This panel is the bumper and both front pillars of a small delivery vehicle's body, 20 a year, and must stand sun and rain without steel moulds. It meets the side panels, 880 mm apart outside, in a plane that leans back by 6.8° and crosses the ground 728 mm ahead of the point midway between the axles, from a skirt 55 mm above the ground to the eaves at 1,020 mm; the nose may reach 950 mm ahead of that point. The flares of the front wheel arches run across this joint: from the skirt up to about 220 mm height, the side panels stand as much as 6 mm further out there, and this panel must carry the flares on. Between the pillars a separate front panel needs an opening that widens from 656 mm at 364 mm up that plane to 810 mm at 1,013 mm and is open at the top, a scanner at about 175 mm height looks out through 210 × 128 mm, and two lamps 397 mm from the middle and 404 mm high need cable holes of 52 mm.

A large, thin skin in small numbers is formed from ABS sheet over a simple tool and then routed. Bare ABS yellows and turns brittle in the sun, so the panel gets a UV-stable white paint. The finished wall is taken as 3 mm.

The sheet must leave the tool in one direction, so everything is arranged square to the leaning seam. Ahead of it the sides draw in by 1.5°. The bumper reaches 892 mm ahead of the axles' midpoint, which makes the draw just under 200 mm deep. Its front is rounded at 950 mm in plan with 60 mm corners, so the sheet doesn't thin at a sharp edge.

The scanner looks out of a V-shaped groove. Its faces open forward by about 30° below and 38° above, so it needs no loose piece in the tool. The bumper's top slopes at 30° and sheds water.

All openings are cut along the same direction, in one set-up. The lower edge is trimmed square to the seam too, so the chin rises a little toward the front.

The part in CadQuery (millimetres):

```python
"""Nose surround. It stands on its seam, which is z = 0; its ends are square to that, so that the chin rises toward the front.

The solid's origin is where the seam meets the ground, in the middle of the vehicle; y runs up the seam, and z forward.
The sizes below, except NOSE_WINDOW, are in the vehicle's frame: x runs backward from the point midway between the axles, and z up from the ground.
"""

import math
import cadquery as cq

AXLE_X = 515
FLANK_Y, DOOR_Y = 440, 405
SKIRT_Z, EAVE_Z, ROOF_Z = 55, 1020, 1075
WALL = 3
HULL_EDGE_R = 12
HULL_END_X = -250  # the hull is built from the nose to here
NOSE_X, BUMPER_R, BUMPER_CORNER_R = -892, 950, 60
SHELF_Z, SHELF_SLOPE, SHELF_BLEND_R = 302, 30, 30
GROOVE_LIP_Z, GROOVE_TOP_Z, GROOVE_APEX, GROOVE_R = 92, 270, (-762, 168), 34
PILLAR_X, PILLAR_Z, PILLAR_LEAN = -687, 408, 6.8
PILLAR_PLANS = ((280, 1250), (1060, 640))  # height, and the radius of the nose in plan there
BAND_Z, BAND_SLOPE, BAND_CORNER_R = 998, 32, 45
ARCH = (-AXLE_X - 3, 111, 168)  # x, z, radius
FLARE_W, FLARE_SLOPE = 45, 18
DRAFT = 3
NOSE_WINDOW = ((0, 337), (328, 364), (343, 417), (352, 518), (DOOR_Y, 1013))  # the opening for the shield: across, and up the seam
HEADLAMP = ((-768, 397, 404), 58)
LIDAR_OPENING = (210, 128, 178)


def cos(a):
    return math.cos(math.radians(a))


def sin(a):
    return math.sin(math.radians(a))


def tan(a):
    return math.tan(math.radians(a))


def beyond(origin, normal, inset=0):
    """A large block on the outer side of a plane, which is first moved in by inset."""
    plane = cq.Plane(origin=origin, normal=normal)
    return cq.Workplane(plane).workplane(offset=-inset).rect(4000, 4000).extrude(2000)


def creases(part, where):
    """The edges at which two faces meet at an angle."""
    solid = part.val()

    def is_crease(edge):
        point = edge.positionAt(0.5)
        if edge.Length() < 0.01 or not where(point):
            return False
        faces = edge.ancestors(solid, "Face").Faces()
        return len(faces) == 2 and faces[0].normalAt(point).getAngle(faces[1].normalAt(point)) > math.radians(2)

    return part.edges().filter(is_crease)


def pillar_x(z):
    return PILLAR_X + (z - PILLAR_Z) * tan(PILLAR_LEAN)


NOSE_SEAM = cq.Plane((pillar_x(0) + 8, 0, 0), (0, -1, 0), (-cos(PILLAR_LEAN), 0, sin(PILLAR_LEAN)))


def flare(side, inset):
    """The low cone round a front wheel arch."""
    x, z, r = ARCH
    plane = cq.Plane((x, side * (FLANK_Y - 4 - inset / cos(FLARE_SLOPE)), z), (0, 0, -1), (0, side, 0))
    cone = cq.Solid.makeCone(r + FLARE_W + 4 / tan(FLARE_SLOPE), r - 20, (FLARE_W + 20) * tan(FLARE_SLOPE) + 4)
    return cq.Workplane(obj=cone.moved(cq.Location(plane)))


def hull(inset):
    """The front of the body below the roof as one solid, its skin moved in by inset."""
    half, top = FLANK_Y - inset, EAVE_Z + 20

    corner_x = NOSE_X + BUMPER_R - math.sqrt((BUMPER_R - inset) ** 2 - half ** 2)
    bumper = (
        cq.Workplane("XY", origin=(0, 0, 10))
        .moveTo(corner_x, -half)
        .threePointArc((NOSE_X + inset, 0), (corner_x, half))
        .lineTo(HULL_END_X, half)
        .lineTo(HULL_END_X, -half)
        .close()
        .extrude(600)
        .edges("|Z").edges("<X").fillet(BUMPER_CORNER_R - inset)
        .cut(beyond((NOSE_X, 0, SHELF_Z), (-sin(SHELF_SLOPE), 0, cos(SHELF_SLOPE)), inset))
    )

    plans = []
    for z, radius in PILLAR_PLANS:
        centre = pillar_x(z) + math.sqrt(radius ** 2 - FLANK_Y ** 2)
        r, wide = radius - inset, FLANK_Y + 20
        x = centre - math.sqrt(r * r - wide * wide)
        plans.append(
            cq.Workplane("XY", origin=(0, 0, z))
            .moveTo(x, -wide)
            .threePointArc((centre - r, 0), (x, wide))
            .lineTo(HULL_END_X, wide)
            .lineTo(HULL_END_X, -wide)
            .close()
            .val()
        )
    cabin = cq.Workplane(obj=cq.Solid.makeLoft(plans, True)).cut(beyond((0, 0, top + 15), (0, 0, 1)))
    for side in (-1, 1):
        cabin = cabin.cut(beyond((0, side * FLANK_Y, BAND_Z), (0, side * sin(BAND_SLOPE), cos(BAND_SLOPE)), inset))
    cabin = creases(cabin, lambda p: p.x < -500 and BAND_Z < p.z < top + 10 and abs(p.y) > 350).fillet(BAND_CORNER_R - inset)

    body = cabin.intersect(cq.Workplane("XY").box(2000, 2 * half, 3000)).union(bumper)
    body = creases(body, lambda p: abs(p.y) < 1 and 300 < p.z < 450 and -830 < p.x < 0).fillet(SHELF_BLEND_R + inset)

    apex_x, apex_z = GROOVE_APEX
    mouth = [(apex_x + (NOSE_X - apex_x) * 1.15, apex_z + (z - apex_z) * 1.15) for z in (GROOVE_TOP_Z, GROOVE_LIP_Z)]
    groove = cq.Workplane("XZ").polyline([GROOVE_APEX, *mouth]).close()
    if inset:
        groove = groove.offset2D(inset, "intersection")
    groove = groove.extrude(500, both=True).edges(">X").fillet(GROOVE_R + inset)
    body = body.cut(groove)
    return creases(body, lambda p: 20 < p.z < top and p.x < HULL_END_X - 10).fillet(HULL_EDGE_R - inset)


def nose_body(inset):
    """The front of the hull, in the frame of its seam; ahead of the seam its sides draw in a little, to leave the tool."""
    body = hull(inset)
    for side in (-1, 1):
        origin = NOSE_SEAM.origin - NOSE_SEAM.zDir + cq.Vector(0, side * FLANK_Y, 0)
        normal = NOSE_SEAM.zDir * sin(DRAFT / 2) + cq.Vector(0, side * cos(DRAFT / 2), 0)
        body = body.cut(beyond(origin, normal, inset))
    for side in (-1, 1):
        body = body.union(flare(side, inset))
    return cq.Workplane(obj=NOSE_SEAM.toLocalCoords(body.val()))


def along_seam(x, z):
    return NOSE_SEAM.toLocalCoords(cq.Vector(x, 0, z)).y


def shield_opening():
    (_, low), *side = NOSE_WINDOW
    side = side + [(DOOR_Y, ROOF_Z)]
    outline = (
        cq.Workplane("XY", origin=(0, 0, -5))
        .moveTo(-side[0][0], side[0][1])
        .threePointArc((0, low), side[0])
    )
    for y, z in side[1:] + [(-y, z) for y, z in side[:0:-1]]:
        outline = outline.lineTo(y, z)
    wire = outline.close().val()
    wire = wire.fillet2D(12, [v for v in wire.Vertices() if v.Y < 600])
    return cq.Workplane("XY", origin=(0, 0, -5)).add(wire).toPending().extrude(260)


def lidar_opening():
    width, height, z = LIDAR_OPENING
    return (
        cq.Workplane("XY", origin=(0, along_seam(NOSE_X + 36, z), -5))
        .rect(width, height)
        .extrude(260)
        .edges("|Z").fillet(50)
    )


def headlamp_openings():
    (x, y, z), d = HEADLAMP
    up = along_seam(x + 20, z)
    return cq.Workplane("XY", origin=(0, 0, -5)).pushPoints([(-y, up), (y, up)]).circle(d / 2 - 3).extrude(260)


low, high = SKIRT_Z / cos(PILLAR_LEAN), (EAVE_Z + 12) / cos(PILLAR_LEAN)
nose = (
    nose_body(0)
    .intersect(cq.Workplane("XY", origin=(0, low, 0)).box(2 * (FLANK_Y + 30), high - low, 260, centered=(True, False, False)))
    .cut(nose_body(WALL))
    .cut(shield_opening())
    .cut(lidar_opening())
    .cut(headlamp_openings())
)

result = nose
```
